A robot's tool shaft needs a soft end to its downward travel. A clamped collar on the shaft comes down into a cup in the turning screw pulley. Datum: the cup's floor.

- Cup: Ø39, 14.5 mm deep. Its floor has four Ø7.5 screw pockets on Ø31; the heads lie 0.5 mm below the floor.
- The shaft, Ø20, passes through the middle.
- A steel thrust washer, 22 x 38 x 1.5 mm, faced with PTFE and glued to this part, lies between this part and the Ø38 collar. Its top must stand 11 to 12 mm above the floor.
- Worst steady push: 420 N from the drive and 35 N of weight.
- It turns with the pulley at up to 3,500 rpm and must stay in place.
- Grease from the ball screw reaches it.
- 800 a year.

The washer's height fixes the thickness: 10 mm of rubber under 1.5 mm of steel makes 11.5 mm. The grease calls for NBR. A plain ring needs no mould, so it is cut by water jet from 10 mm sheet; a laser would char and taper rubber this thick, and NBR gives off poisonous fumes under it. Ordinary sheet of 10 mm may be some 0.8 mm over or under, and the washer's height allows only 0.5 mm. Of that the washer's own thickness may take 0.1 mm either way, and the glue adds up to 0.1 mm, so the sheet is gauged first and used only from 9.6 to 10.3 mm.

The outside is 39.2 mm, 0.2 mm over the cup, so it presses in and stays centred at speed. The bore is 29 mm, 4.5 mm clear of the shaft all round, which leaves the rubber room to bulge inward when squeezed.

The washer covers about 470 mm² of the ring, so 455 N presses it with about 1 MPa. The ring bridges the screw pockets, whose heads lie 0.5 mm lower. The collar still enters the cup by 3 mm before it stops.

CAD program (build123d, mm):

```python
"""Buffer. Ends the quill's way down. It sits in the screw pulley, under a thrust washer that keeps the collar from screwing tight on it."""

from build123d import *

BUFFER_T = 10
BUFFER_BORE = 29
BUFFER_GRIP = 0.2
CUP_D = 39


def turned(*outline):
    """A body of revolution about z, from (radius, height) points."""
    with BuildPart() as body:
        with BuildSketch(Plane.XZ):
            Polygon(*outline, align=None)
        revolve(axis=Axis.Z)
    return body.part


bore = BUFFER_BORE
outside = CUP_D + BUFFER_GRIP
high = BUFFER_T

result = turned((bore / 2, 0), (outside / 2, 0), (outside / 2, high), (bore / 2, high))
```
